In a robot vacuum the suction fan's motor stands on the lid of the fan's housing. Design this lid; 50,000 a year.

Datum: fan axis, and the housing's rim as height 0 (mm). Seen from above with the robot's front toward you, x runs to the right and y to the rear.
- Housing: a scroll 2 thick, open at the top. Inside it reaches 34.5 to the left, 53.5 to the right, 31.8 forward and 38 to the rear. Clockwise from its tongue at (25.5, 19), the inside follows radius 31.8 about the axis to the front, 34.5 about (0, 2.7) to the left and 35.3 about (0.8, 2.7) to the rear. Straight walls at y = 38, x = 53.5 and y = 19 close it, with 1.8 radii in the two right corners.
- ST2.2 bosses at (26.5, -23.2), (-25.5, -25.5), (-33, 20) and (51, 15.4).
- Impeller below: 58 across, top at -2.5, 14,000 rpm.
- Motor above: 28 across, 14 W, boss 6.4, two M3 holes 17 apart and 5 deep. A rubber disc 1 thick goes under it, to be squeezed to 0.8.
- A circuit board's underside is at 5.5; it begins 14.6 from the axis, on the side away from the robot's centre, which lies at (40, -102).
- The motor needs cooling air. The impeller must run centred.

The lid closes the scroll, places the motor and cools it. PBT-GF30 stays stiff beside a warm 14 W motor, and moulding gives all the features at once.

The plate is 2 mm thick. A lip 1.5 mm deep fits the scroll with 0.12 mm of play and centres the fan. Two spacers 0.8 mm high set the motor's height and the rubber's squeeze. The M3 screws are countersunk from below. The countersinks are 5.6 mm across, and an ISO 7046 head can need 6.3 mm to lie flush, so a head may stand 0.35 mm proud. That leaves the impeller 2.15 mm, which still clears it.

A collar stands 1.7 mm off the motor. Four curved slots at its foot open behind the impeller, to let it draw a little air down past the motor. If the air there turns at half the impeller's speed, its pressure at the slots is about 200 Pa lower than at the impeller's rim. Should the housing's pressure at the rim exceed that, air blows up past the motor instead, and near balance hardly any moves. The motor's temperature must therefore be measured on a first sample. The slots cost some suction but need no second fan.

The collar is 3 mm high all round, so it ends at 5 mm, 0.5 mm under the circuit board. Away from the board it rises another 4.5 mm and guides the air along more of the motor.

The model, in build123d:

```python
"""Fan cover. Slots let air pass between motor and collar, to cool the motor.

The origin lies on the floor under the robot's centre, with x to the right and y to the rear as in the brief;
the fan's axis stands at (-40, 102) and the housing's rim at z = 37.5.
"""

from math import asin, atan2, degrees, radians, tan
from build123d import *

DRAFT = 1.0
FINE_DRAFT = 0.6
SMALL_COVE = 0.8
BIG_CLEAR = 3.2
BOSS = 4.6
CLEAR = 2.5
MOTOR_HOLES = 17  # two M3 holes in each motor's face
FAN_X = -40
FAN_Y = 102
IMPELLER_R = 29
SCROLL_TOP = 37.5
SCROLL_WALL = 2
FAN_MOTOR_D = 28
FAN_SPACER = (7.4, 0.8)  # two bosses set the motor's height, and the rubber disc's squeeze
FAN_SCREWS = [(-13.5, 78.8), (-65.5, 76.5), (-73, 122), (11, 117.4)]
EXHAUST_AT, EXHAUST = (2, 129.5), (23, 17)
UP = (Align.CENTER, Align.CENTER, Align.MIN)
SIDES = (1, -1)


def level(z):
    return Plane.XY.offset(z)


def lean(high, draft=DRAFT):
    return abs(high) * tan(radians(draft))


def posts(points, d, root, tip, mode=Mode.ADD, draft=FINE_DRAFT):
    """Round drafted bosses or pockets, d across at the tip."""
    radii = (d / 2 + lean(tip - root, draft), d / 2)
    with Locations(*[(x, y, min(root, tip)) for x, y in points]):
        Cone(*(radii if tip > root else radii[::-1]), abs(tip - root), align=UP, mode=mode)


def holes(points, d, z0, z1):
    with Locations(*[(x, y, min(z0, z1)) for x, y in points]):
        Cylinder(d / 2, abs(z1 - z0), align=UP, mode=Mode.SUBTRACT)


def sector(inner, outer, middle, arc, rounding=0):
    """The outline of a part of a ring."""
    with BuildSketch() as outline:
        with BuildLine():
            ends = [CenterArc((0, 0), r, middle - arc / 2, arc) for r in (inner, outer)]
            Line(ends[0] @ 0, ends[1] @ 0)
            Line(ends[0] @ 1, ends[1] @ 1)
        make_face()
        if rounding:
            fillet(outline.vertices(), rounding)
    return outline.sketch


FAN_MOTOR_SCREWS = [(FAN_X + s * MOTOR_HOLES / 2, FAN_Y) for s in SIDES]
FAN_MOTOR_Z = SCROLL_TOP + SCROLL_WALL + FAN_SPACER[1]


def countersunk(points, z):
    """Holes for ISO 7046 M3 screws, countersunk 5.6 across in a face at z that looks down."""
    holes(points, BIG_CLEAR, z, z + 4)
    with Locations(*[(x, y, z) for x, y in points]):
        Cone(2.8, BIG_CLEAR / 2, 2.8 - BIG_CLEAR / 2, align=UP, mode=Mode.SUBTRACT)


def scroll_outline(more):
    """The fan's scroll, which widens clockwise from its tongue to the exhaust."""
    first, second, third = IMPELLER_R + 2.8 + more, IMPELLER_R + 5.5 + more, IMPELLER_R + 6.3 + more
    south, east = EXHAUST_AT[1] - EXHAUST[1] / 2 - more, EXHAUST_AT[0] + EXHAUST[0] / 2 + more
    tongue = degrees(asin((south - FAN_Y) / first))
    with BuildSketch() as outline:
        with BuildLine():
            wide = CenterArc((FAN_X + third - second, FAN_Y + second - first), third, 90, 90)
            CenterArc((FAN_X, FAN_Y + second - first), second, 180, 90)
            narrow = CenterArc((FAN_X, FAN_Y), first, 270, 90 + tongue)
            Polyline(narrow @ 1, (east, south), (east, (wide @ 0).Y), wide @ 0)
        make_face()
        fillet(outline.vertices().group_by(Axis.X)[-1], 1.8 + more)
    return outline.sketch


flue = FAN_MOTOR_D / 2 + 1.7
with BuildPart() as cover:
    with BuildSketch(level(SCROLL_TOP)):
        add(scroll_outline(SCROLL_WALL))
        with Locations(*FAN_SCREWS):
            Circle(BOSS / 2 + 1)
    extrude(amount=SCROLL_WALL)
    with BuildSketch(level(SCROLL_TOP)):  # a lip centres it in the scroll
        add(scroll_outline(-0.12))
        add(scroll_outline(-1.4), mode=Mode.SUBTRACT)
    extrude(amount=-1.5)
    with BuildSketch(level(SCROLL_TOP + SCROLL_WALL)):  # collar round the motor
        with Locations((FAN_X, FAN_Y)):
            Circle(flue + 1.6)
            Circle(flue, mode=Mode.SUBTRACT)
    extrude(amount=3)
    fillet(cover.edges(Select.LAST).group_by(Axis.Z)[0], SMALL_COVE)
    with BuildSketch(level(SCROLL_TOP + SCROLL_WALL + 3)):  # it rises further where the circuit board leaves room
        with Locations((FAN_X, FAN_Y)):
            Circle(flue + 1.6)
            Circle(flue, mode=Mode.SUBTRACT)
            add(sector(flue - 1, flue + 3, degrees(atan2(FAN_Y, FAN_X)), 120), mode=Mode.SUBTRACT)
    extrude(amount=4.5, taper=FINE_DRAFT)
    with BuildSketch(level(SCROLL_TOP)):
        with Locations((FAN_X, FAN_Y)):
            for middle in range(45, 360, 90):
                add(sector(flue - 1.6, flue - 0.1, middle, 24, 0.5))
    extrude(amount=SCROLL_WALL + SMALL_COVE, mode=Mode.SUBTRACT)
    posts(FAN_MOTOR_SCREWS, FAN_SPACER[0], SCROLL_TOP + SCROLL_WALL, FAN_MOTOR_Z)
    holes([(FAN_X, FAN_Y)], 6.5, SCROLL_TOP, FAN_MOTOR_Z)
    countersunk(FAN_MOTOR_SCREWS, SCROLL_TOP)  # sunk heads leave the impeller at least 2.15 of room
    holes(FAN_SCREWS, CLEAR, SCROLL_TOP, FAN_MOTOR_Z)

result = cover.part
```
